Each motor controller of a spraying drone needs a floor between its live circuit board and the metal motor mount. There are eight a machine, 320,000 a year.

Datum: the centre of the screw pattern, on the mount's flat pads.

- Four M3 screws at ±35 mm along and ±22 mm across pass through everything into the pads, with up to 500 N each.
- An aluminium case, 60 mm wide, covers from -49 to +57 mm. A clear light cover, also 60 mm wide, continues to -65 mm and is glued to this part.
- The board reaches from -60 to +53 mm, 52 mm wide. Its underside lies 5 mm above the pads and must be held at the four screws.
- Supply: 52 V nominal, 80 A fuse. The part must insulate and not feed a fire.
- Vibration, heat from the board, chemical mist. The board is potted in the case up to its sockets, so this part need not seal.

A flat plate with four pillars does all of this in one shot of an open-and-shut mould. The plate is 122 × 60 × 2 mm, so that case and light cover both land on it.

The pillars rise 3 mm from the plate to the board's underside. They are 7 mm across at the foot and surround the screws. At their narrower tops about 27 mm² remain, so 500 N presses with 19 MPa. Glass-filled PA6 carries that, insulates, and comes in a V0 flame-retardant grade; unfilled nylon would creep more and loosen the screws.

The 3.3 mm holes widen slightly upward, and the rim and pillars have 2° of draft. The screw heads bear on the case, so the lid needs no counterbores and is clamped with the board in the same operation.

The model, in FreeCAD:

```python
"""Controller lid. x = 0 is the rotors' axis; the brief's datum lies at x = -123, y = 0, z = 0."""

import math
import FreeCAD as App
import Part
from FreeCAD import Vector

ESC_X = (-172, -66)
ESC_W = 30
LENS_END = -188
ESC_SCREWS = [(x, y) for x in (-88, -158) for y in (22, -22)]
ESC_BOARD_Z = 5


def tan(angle):
    return math.tan(math.radians(angle))


def peg(at, d, length, draft):
    """A round boss or pocket, d across where it starts, narrowing by its draft."""
    return Part.makeCone(d / 2, d / 2 - length * tan(draft), length, Vector(*at))


def outline(x0, x1, y0, y1, z, radius):
    """A rectangle with rounded corners at height z."""
    r, m = radius, radius * (1 - math.sqrt(0.5))

    def line(a, b):
        return Part.LineSegment(Vector(*a, z), Vector(*b, z)).toShape()

    def arc(a, b, c):
        return Part.Arc(Vector(*a, z), Vector(*b, z), Vector(*c, z)).toShape()

    return Part.Wire([
        line((x0 + r, y0), (x1 - r, y0)),
        arc((x1 - r, y0), (x1 - m, y0 + m), (x1, y0 + r)),
        line((x1, y0 + r), (x1, y1 - r)),
        arc((x1, y1 - r), (x1 - m, y1 - m), (x1 - r, y1)),
        line((x1 - r, y1), (x0 + r, y1)),
        arc((x0 + r, y1), (x0 + m, y1 - m), (x0, y1 - r)),
        line((x0, y1 - r), (x0, y0 + r)),
        arc((x0, y0 + r), (x0 + m, y0 + m), (x0 + r, y0)),
    ])


def block(x0, x1, y0, y1, z0, z1, radius, draft):
    """A rounded rectangle at z0, carried to z1 and narrowing by its draft."""
    shrink = abs(z1 - z0) * tan(draft)
    start = outline(x0, x1, y0, y1, z0, radius)
    end = outline(x0 + shrink, x1 - shrink, y0 + shrink, y1 - shrink, z1, radius - shrink)
    return Part.makeLoft([start, end], True, True)


def make_controller_lid():
    lid = block(LENS_END, ESC_X[1], -ESC_W, ESC_W, 0, 2, radius=3, draft=2)
    for at in ESC_SCREWS:
        lid = lid.fuse(peg((*at, 2), 7, ESC_BOARD_Z - 2, 2))
        lid = lid.cut(peg((*at, 0), 3.3, ESC_BOARD_Z, -1))
    return lid.removeSplitter()


result = make_controller_lid()
Part.show(result)
```
